The front bumper of a driving robot is carried by two 14 mm hardened rods that slide back when it hits something. Each rod needs a guide in an upright steel plate, 9.5 mm thick, which can be cut to suit. It runs in two sealed ball bushes, 14 x 21 x 28 mm, rated at 620 N each. Measured from the plate's front face, the seat on the rod's front end rests 218.5 mm ahead and the flag on its rear end 61.5 mm behind. The stroke must end at 150 mm, and the guide is the stop both ways. A return spring of 34.4 mm inside diameter stands on the plate's front face round the rod. A slanting hit puts 100 N sideways on the rod's front end. Yearly need: 400.

Both stops fix the ends: 68.5 mm ahead of the plate for the seat and 61.5 mm behind it for the flag, so the guide is a sleeve 130 mm long. That length also spreads the bushes. Sunk 1 mm at each end, their centres are 100 mm apart. With the rod out, 100 N at its end loads the front bush with 100 × 265 / 100 = 265 N, well under 620 N.

The sleeve is turned from S235 bar, 31.75 mm outside, which passes inside the spring with 1.3 mm all round and keeps it centred. It is welded into the plate with a fillet on the rear face only, since one in front would lie under the spring's end coil. Welding would pull two separate seats out of line, so the 21 mm bore runs straight through and is reamed in one pass afterwards. Chamfers of 0.5 mm lead the bushes in.

CAD program (OpenSCAD, mm):

```openscad
// Bumper guide. z runs rearward from its front end; the plate's front face lies at z = 68.5.

$fn = 96;

CHAMFER = 0.5;  // lead-in of bores and shaft ends
GUIDE_D = 31.75;
GUIDE_L = 130;
BALL_BUSH = [14, 21, 28];

d = GUIDE_D;
bore = BALL_BUSH[1];
length = GUIDE_L;

// Half section of a sleeve, with the rims chamfered at both ends.
module sleeve(d, bore, length, size = CHAMFER) {
    ro = d / 2;
    ri = bore / 2;
    rotate_extrude()
        polygon([
            [ri + size, 0],
            [ro - size, 0],
            [ro, size],
            [ro, length - size],
            [ro - size, length],
            [ri + size, length],
            [ri, length - size],
            [ri, size]
        ]);
}

sleeve(d, bore, length);  // H7, for a bush at each end
```
